A 400 W servo motor needs its shaft, turning at up to 5000 rpm with 3.8 N m peak. Positions are from the mounting face, positive into the motor. The output end is 14 h6 with its tip at -30; it takes a 5 x 5 x 22.5 mm key and an M5 screw, and pulleys must stop ahead of a pilot that ends at -3. A belt pulls 245 N at -15, and couplings load it 98 N axially.

Inside sit a 15 mm bore bearing from 2.5 to 11.5 (inner ring 20.4 mm outside), two rotor yokes of 16 mm bore from 16 to 62, sharing a 3 x 3 x 40 key, and a 10 mm bore bearing from 67.75 to 75.75 (inner ring 15.1 mm outside). Behind that, over a 0.3 mm shim on the bearing's inner ring, an encoder hub with an 8 mm bore, 6 mm deep, starts at 76.05 and is drawn on by an M3 screw. 100,000 a year.

The worst bending is at the front bearing's centre: 245 × 22 = 5,390 N mm, 16 N/mm² in 15 mm. At the keyway's inner end it is about 12 N/mm², with 8 of shear from the peak torque. C45 bar covers that without hardening. It is turned from both ends, milled for the keys and ground on the seats.

A 19 mm collar stands between bearing and yokes. From it the diameters fall both ways, so the front bearing goes on from the tip, and the yokes, rear bearing and hub from the rear. The yoke seat is 16.035 mm for a press fit, and the journals are 0.006 mm over size. A 13 mm neck makes the rear bearing's shoulder.

The step from 14 to 15 mm lies at -4.5, so a pulley stops 1.5 mm short of the pilot. Its edge is broken by only 0.15 mm, which leaves 0.35 mm of ledge. The stub ends at 81.5, 0.55 mm short of the hub's bore floor, so the screw pulls the hub and its shim against the bearing and not the stub.

The model, in build123d:

```python
"""Shaft."""

from math import radians, tan
from build123d import *

FLANGE_T = 6.5
LEAD_IN = 0.4
METRIC = {2.5: (0.45, 2.05, 2.9), 3: (0.5, 2.5, 3.4), 5: (0.8, 4.2, 5.5)}
BODY_L = 66
FRONT_BEARING, REAR_BEARING = (15, 32, 9, 20.4), (10, 26, 8, 15.1)
Z_SEAT_FLOOR = 1.5
WAVE_GAP = 1
BRACKET_T = 4.5
RECESS_DEPTH = 1.5
NIP = 0.25  # the rear bearing stands so far out past the floor of the rear bracket's recess
SHAFT_D, SHAFT_OUT, Z_STEP, SHAFT_FIT = 14, 30, -4.5, 0.006
STEP_BREAK = 0.15  # leaves a shoulder that stops a pulley short of the pilot
KEY_W = 5
KEYWAY_L = 25
KEYWAY_DEPTH = 3
KEY_TIGHT = 0.02
END_THREAD, END_DRILL = 10, 13
COLLAR_D, NECK_D, STUB_D, STUB_L, STUB_THREAD, STUB_DRILL = 19, 13, 8, 6, 6.5, 8.5
JOURNAL_TIGHT, YOKE_TIGHT, STUB_FIT = 0.006, 0.035, 0.01
YOKE_KEY_W = 3
YOKE_KEY_L = 40
YOKE_KEY_SUNK = 1.8
LAMINATIONS = 88
LAMINATION_T = 0.5
Z_STACK = 17
ROW_L = 23
YOKE_BORE = 16
STACK = LAMINATIONS * LAMINATION_T
Z_STACK_MID = Z_STACK + STACK / 2
Z_ROTOR, Z_ROTOR_END = Z_STACK_MID - ROW_L, Z_STACK_MID + ROW_L
Z_FRONT_BEARING = Z_SEAT_FLOOR + WAVE_GAP
Z_COLLAR = Z_FRONT_BEARING + FRONT_BEARING[2]
Z_BRACKET = FLANGE_T + BODY_L
Z_FLOOR = Z_BRACKET + BRACKET_T - RECESS_DEPTH
Z_RETAINER = Z_FLOOR + NIP
Z_REAR_BEARING = Z_RETAINER - REAR_BEARING[2]
Z_SHAFT_END = Z_FLOOR + STUB_L
LOW = (Align.CENTER, Align.CENTER, Align.MIN)


def turned(outline):
    """A solid of revolution about Z from (radius, z) corners."""
    with BuildPart() as solid:
        with BuildSketch(Plane.XZ):
            Polygon(*outline, align=None)
        revolve(axis=Axis.Z)
    return solid.part


def blind_thread(d, thread_depth, drill_depth, point=140):
    """A tapped hole into -Z, with a countersunk mouth and the drill's point."""
    r, core, mouth = d / 2, METRIC[d][1] / 2, 0.3
    tip = drill_depth + core / tan(radians(point / 2))
    return turned([(0, 0), (r + mouth, 0), (r, -mouth), (r, -thread_depth), (core, -thread_depth), (core, -drill_depth), (0, -tip)])


def shaft_steps():
    """(diameter, z where it ends), from the tip to the encoder's stub."""
    return [(SHAFT_D - SHAFT_FIT, Z_STEP), (FRONT_BEARING[0] + JOURNAL_TIGHT, Z_COLLAR), (COLLAR_D, Z_ROTOR), (YOKE_BORE + YOKE_TIGHT, Z_ROTOR_END),
            (NECK_D, Z_REAR_BEARING), (REAR_BEARING[0] + JOURNAL_TIGHT, Z_RETAINER - 0.3), (STUB_D - STUB_FIT, Z_SHAFT_END)]


with BuildPart() as shaft:
    start = -SHAFT_OUT
    for d, end in shaft_steps():
        with Locations((0, 0, start)):
            Cylinder(d / 2, end - start, align=LOW)
        start = end
    for d, z, size in [(SHAFT_D, -SHAFT_OUT, LEAD_IN), (FRONT_BEARING[0], Z_STEP, STEP_BREAK), *[(d, z, LEAD_IN) for d, z in shaft_steps()[3:]]]:
        chamfer([e for e in shaft.edges().filter_by(GeomType.CIRCLE) if abs(e.center().Z - z) < 0.01 and abs(2 * e.radius - d) < 0.1], size)
    with BuildSketch(Plane.XZ.offset(YOKE_BORE / 2 - YOKE_KEY_SUNK)):
        with Locations((0, Z_STACK_MID)):
            SlotOverall(YOKE_KEY_L, YOKE_KEY_W - KEY_TIGHT, rotation=90)
    extrude(amount=YOKE_KEY_W, mode=Mode.SUBTRACT)
    with BuildSketch(Plane.XZ.offset(SHAFT_D / 2 - KEYWAY_DEPTH)):
        with Locations((0, -SHAFT_OUT)):
            SlotOverall(2 * KEYWAY_L, KEY_W - KEY_TIGHT, rotation=90)
    extrude(amount=KEY_W, mode=Mode.SUBTRACT)
    with Locations(Location((0, 0, -SHAFT_OUT), (180, 0, 0))):
        add(blind_thread(5, END_THREAD, END_DRILL), mode=Mode.SUBTRACT)
    with Locations((0, 0, Z_SHAFT_END)):
        add(blind_thread(3, STUB_THREAD, STUB_DRILL), mode=Mode.SUBTRACT)

result = shaft.part
```
